A servo motor's stator is a ring of twelve separate teeth, each wound before the ring is closed by sliding the teeth together along the axis; this part, stacked 22 mm long, makes up one tooth. Measured from the motor's axis, the ring is gripped in a 55 mm bore with 0.05 mm of interference and surrounds a rotor of 18.15 mm radius at 0.3 mm or more, and a 1 mm peg of the coil's insulator enters each end at radius 25.9 mm, on the tooth's centreline. Each side of the tooth must take 80 turns of wire 0.434 mm thick behind a 0.19 mm liner, the flux alternates at up to 600 Hz, and 100,000 motors are built a year.

Alternating flux calls for thin insulated sheet, so the tooth is stamped from 0.5 mm M400-50A, 44 sheets to a stack. That is 52.8 million a year, and self-bonding varnish on the strip saves a weld or rivet in each stack.

The tooth is 4.4 mm wide, and its tip spreads to 7.2 mm to gather flux while holding the coil in. Between tooth and segment edge this leaves a winding room about 4.7 mm high and 2.6 to 3.8 mm wide, enough for 80 turns. The yoke is 3 mm deep on the centreline and 2.2 mm at the segment's edges, half the tooth's width for half its flux. Its 1.1 mm hole for the peg lies on the centreline, where the tooth's flux parts to both sides.

One yoke edge has a round rib of 0.5 mm radius, the other a groove 0.02 mm larger. The rib's neck is 0.8 mm, narrower than its 1 mm head, so the teeth slide together along the axis but can't pull apart. The outside radius is 27.525 mm, which gives the grip.

The part in CadQuery (millimetres):

```python
"""Stator lamination."""

import math
import cadquery as cq

TEETH, STATOR_D, STATOR_BORE = 12, 55, 37
SHRINK_FIT = 0.05  # on the diameter; 0.03 is left at rated load, and the resin cast round the stator, keyed by ribs in the motor's frame, can bear the torque alone
SHEET = 0.5
HALF_PITCH = 180 / TEETH
YOKE_Y, TOOTH_W, TIP_W, NECK_Y = 24.5, 4.4, 7.2, 19.3
LOCK_AT, LOCK_R, LOCK_OUT = 26.45, 0.5, 0.3  # undercut rib on one yoke edge and groove on the other, which lock the ring
YOKE_PEG_Y = 25.9
YOKE_HOLE = 1.1


def tan(degrees):
    return math.tan(math.radians(degrees))


def polar(radius, degrees):
    """A point at that angle from +y toward +x."""
    return radius * math.sin(math.radians(degrees)), radius * math.cos(math.radians(degrees))


def edge_x(y, inset=0):
    """Where a stator segment's edge, moved in by inset, crosses y."""
    return y * tan(HALF_PITCH) - inset / math.cos(math.radians(HALF_PITCH))


outer, inner, out = (STATOR_D + SHRINK_FIT) / 2, STATOR_BORE / 2, math.degrees(LOCK_OUT / LOCK_AT)
tip = (TIP_W / 2, math.sqrt(inner**2 - (TIP_W / 2) ** 2))
lamination = (
    cq.Workplane("XY")
    .moveTo(*polar(outer, HALF_PITCH))
    .lineTo(edge_x(YOKE_Y), YOKE_Y)
    .lineTo(TOOTH_W / 2, YOKE_Y)
    .lineTo(TOOTH_W / 2, NECK_Y)
    .lineTo(TIP_W / 2, NECK_Y)
    .lineTo(*tip)
    .threePointArc((0, inner), (-tip[0], tip[1]))
    .lineTo(-TIP_W / 2, NECK_Y)
    .lineTo(-TOOTH_W / 2, NECK_Y)
    .lineTo(-TOOTH_W / 2, YOKE_Y)
    .lineTo(-edge_x(YOKE_Y), YOKE_Y)
    .lineTo(*polar(outer, -HALF_PITCH))
    .threePointArc((0, outer), polar(outer, HALF_PITCH))
    .close()
    .extrude(SHEET)
    .edges("|Z")
    .filter(lambda e: abs(e.Center().x) < TIP_W / 2 + 0.1)
    .fillet(SHEET / 2)
)
rib = cq.Workplane("XY").pushPoints([polar(LOCK_AT, -HALF_PITCH - out)]).circle(LOCK_R).extrude(SHEET)
groove = cq.Workplane("XY").pushPoints([polar(LOCK_AT, HALF_PITCH - out)]).circle(LOCK_R + 0.02).extrude(SHEET)
peg_hole = cq.Workplane("XY").pushPoints([(0, YOKE_PEG_Y)]).circle(YOKE_HOLE / 2).extrude(SHEET)

result = lamination.union(rib).cut(groove).cut(peg_hole)
```
